A grinding machine's front hood slides back over a fixed rear hood. It rides in a sheet-steel pan on two runners, one along the foot of each side. Design the runner.

- The hood's side is flat sheet, 932 mm long. Its lower edge must ride 10 mm above the pan's floor.
- Outward from the hood's side, the floor is flat for 9.9 mm. It then bends up into a rim 37 mm high.
- The rear hood stands 3.1 mm inside the front one on each side. The two must not rub.
- The hood travels 590 mm. The runner's ends meet two screw heads, 5 mm high and centred 4 mm out from the hood's side. Their facing sides are 1,502 mm apart.
- With the hood shut, the front head's facing side lies 20 mm behind the front edge of the hood's side.
- Allow 40 kg for the whole hood, shared by two runners.
- Oil and grit collect in the pan.
- 80 a year.

The runner has to carry the hood, keep it off the rear hood and end its travel. A plain length of flat bar does all three, so I saw it from 5/16 x 1 inch mild steel, weld it to the hood's side and paint it with the hood.

**Length.** The stops leave 1,502 mm and the hood moves 590 mm, so the bar is 1,502 - 590 = 912 mm long. Its square ends strike the screw heads directly.

**Thickness.** At 7.94 mm, the bar can drift 9.9 - 7.9 = 2 mm before its lower edge meets the pan's bend. That is less than the 3.1 mm between the hoods. A 6 mm bar could drift 3.9 mm, and the hoods would rub.

**Height.** The bar is 25.4 mm high. It holds the sheet 10 mm off the floor and still laps it by 15.4 mm for welding. Its top stays below the 37 mm rim.

**Load.** Half the hood is about 200 N. On 912 x 7.94 mm that is 0.03 MPa, so the bar needs no wheels or separate sliding strip.

The model, in CadQuery:

```python
"""Hood runner.

x points to the hood's front; the front edge of the hood's side is at x = -140 and its rear edge at x = -1072.
y = 0 is the middle of the bar's thickness, z = 0 the pan's floor.
"""

import cadquery as cq

HOOD_SEAM = -1072
HOOD_NOSE = -140
RUNNER_X, RUNNER_W, RUNNER_H = (HOOD_SEAM, HOOD_NOSE - 20), 7.938, 25.4  # flat bar 5/16 x 1 inch

result = (
    cq.Workplane("XY", origin=(RUNNER_X[0], 0, 0))
    .box(RUNNER_X[1] - RUNNER_X[0], RUNNER_W, RUNNER_H, centered=(False, True, False))
)
```
